Two of these hold down a vehicle's battery on a flat shelf. Datum: the shelf's top face, at the middle of the pack.

- The pack is a steel case, 180 mm wide, 110 mm high, 12.5 kg.
- It rests on foam runners, 8 mm thick when free. They must stay squeezed to 5.6 mm, so that they grip the pack and it cannot rattle.
- M6 bolts come up through the shelf 110 mm each side of the middle, with nuts on top.
- Folded shelf edges begin 130 mm each side.
- Jolts lift the pack with up to 300 N on each holder.
- A dealer must be able to free the pack with hand tools.
- Damp and some mud; 300 a year.

A hat-shaped strap does the whole job: over the top, down both sides, and out to two feet. I cut it from 2 mm S355, 25 mm wide, and bend it four times with a 2 mm inside radius. Then it is painted black all over, because bare S355 would rust in the damp and mud.

The height matters most. Inside it measures 115.6 mm, which is the 110 mm case plus 5.6 mm of squeezed foam, so tightening the nuts until the feet lie flat sets the squeeze without measuring. The inside width is 182 mm, 1 mm free on each side of the case.

The feet reach 121 mm from the middle, short of the shelf's edges, with 6.6 mm holes at 110 mm. A 300 N lift puts 150 N on each foot. From the nut's edge to the upright is about 13 mm, so the foot sees 1,950 / 16.7 = 117 MPa, a third of S355's yield.

CAD program (build123d, mm):

```python
"""Battery strap."""

from build123d import *

CLEAR = {2.5: 2.9, 3: 3.4, 4: 4.5, 5: 5.5, 6: 6.6, 8: 9}  # clearance holes, ISO 273 medium
TUBE = 20
FLOOR_Z = 158
SHELF_T = 2
PAD_T = 8
PAD_SET = 0.7
SHELF_Z = FLOOR_Z + TUBE / 2
BATTERY, STRAP_W, STRAP_Y = (360, 180, 110), 25, 110
BATTERY_Z = SHELF_Z + SHELF_T + PAD_SET * PAD_T


def outline(points, plane=Plane.XY):
    """A polygon; a third number rounds that corner."""
    area = sum(a[0] * b[1] - a[1] * b[0] for a, b in zip(points, [*points[1:], points[0]]))
    with BuildSketch(plane) as sketch:
        Polygon(*[p[:2] for p in points[:: 1 if area > 0 else -1]], align=None)
        for x, y, radius in (p for p in points if len(p) > 2):
            fillet(sketch.vertices().sort_by_distance((x, y, 0))[0], radius)
    return sketch.sketch


def mirrored(half):
    """The points of one half, and their mirror image across x = 0."""
    return [*half, *[(-p[0], *p[1:]) for p in reversed(half) if p[0]]]


def folded(points, t, radius, plane):
    """The section of bent sheet: the points follow one face, the metal lies to their left. A third number is that bend's own inside radius."""
    ways = [(Vector(b[:2]) - Vector(a[:2])).normalized() for a, b in zip(points, points[1:])]
    near, far = [], []
    for p, a, b in zip(points, [ways[0], *ways], [*ways, ways[-1]]):
        inside, left = p[2] if len(p) > 2 else radius, a.cross(b).Z
        q = Vector(p[:2]) + Vector(-a.Y - b.Y, a.X + b.X) * (t / (1 + a.dot(b)))
        near.append((*p[:2], inside + t * (left > 0)) if abs(left) > 1e-6 else p[:2])
        far.append((q.X, q.Y, inside + t * (left < 0)) if abs(left) > 1e-6 else (q.X, q.Y))
    return outline(near + far[::-1], plane)


def discs(d, points, plane=Plane.XY):
    with BuildSketch(plane) as holes:
        with Locations(*points):
            Circle(d / 2)
    return holes.sketch


y, top = BATTERY[1] / 2 + 1 + SHELF_T, BATTERY_Z + BATTERY[2] - SHELF_Z - SHELF_T
half = [(STRAP_Y + 11, 0), (y - SHELF_T, 0), (y - SHELF_T, top)]
with BuildPart() as strap:
    extrude(folded(mirrored(half)[::-1], SHELF_T, SHELF_T, Plane.YZ), STRAP_W / 2, both=True)
    extrude(discs(CLEAR[6], [(0, -STRAP_Y), (0, STRAP_Y)]), SHELF_T, mode=Mode.SUBTRACT)

result = strap.part
```
